To lock or free a ring in a patient platform, the therapist lifts a 6 mm handle with one finger, and this part is the place where the handle's end lies and the finger goes in. The ring is 20 mm thick and bare feet stand on it, so nothing may rise above its face or hang below it. Measured from the axis about which the handle turns, the handle's tip is 31 mm away and its centre-line lies 10 mm under the face. It arrives along a slot 7 mm wide and 13 mm deep. The part may occupy 15 to 65 mm from that axis and 12 mm to each side of the handle. The ring is cut right through to the part's outline, 0.1 mm larger all round, and the part is glued in. There are 360 to make each year.

A finger needs room beyond the handle's tip and under it. The cup is an oblong with round ends, 42 × 18 mm, lying from 17 to 59 mm from the axis. With 1.2 mm walls, about 27 × 15.6 mm stay free beyond the tip, and there are almost 6 mm under the handle.

It is 20 mm deep, as thick as the ring, so it ends flush on both faces. The 1.2 mm floor keeps dirt from falling through.

A notch 7.4 mm wide and 13.3 mm deep in the end towards the axis lets the handle in. It is slightly larger than the slot, so the handle rests on the ring and not on the plastic.

At 360 a year an injection mould isn't worth its price. Sintered PA12 gives the thin wall, the closed floor and the notch in one step, and dyeing makes it black. Sintering can leave a cup up to about 0.3 mm over size, so before dyeing each one is tried in the ring, and rubbed down where it is tight or stands proud.

The model, in CadQuery:

```python
"""Latch cup."""

import cadquery as cq

PLATFORM_T = 20
GATE_W = 7
CUP_L = 42
CUP_W = 18
CUP_WALL = 1.2
HANDLE_D = 6
BOLT_Z = -10
GATE_DEPTH = HANDLE_D / 2 - BOLT_Z


def make_latch_cup():
    """A finger goes into it to lift the handle, which comes in through its notch.

    The origin is on the ring's face at the cup's middle, 38 mm from the axis about which the handle turns; that axis lies toward -y.
    """
    cup = cq.Workplane("XY").slot2D(CUP_L, CUP_W, 90).extrude(-PLATFORM_T)
    pocket = (
        cq.Workplane("XY")
        .slot2D(CUP_L - 2 * CUP_WALL, CUP_W - 2 * CUP_WALL, 90)
        .extrude(CUP_WALL - PLATFORM_T)
    )
    notch = (
        cq.Workplane("XY")
        .box(GATE_W + 0.4, CUP_L, GATE_DEPTH + 0.3, centered=(True, False, False))
        .translate((0, -CUP_L, -GATE_DEPTH - 0.3))
    )
    return cup.cut(pocket).cut(notch)


result = make_latch_cup()
```
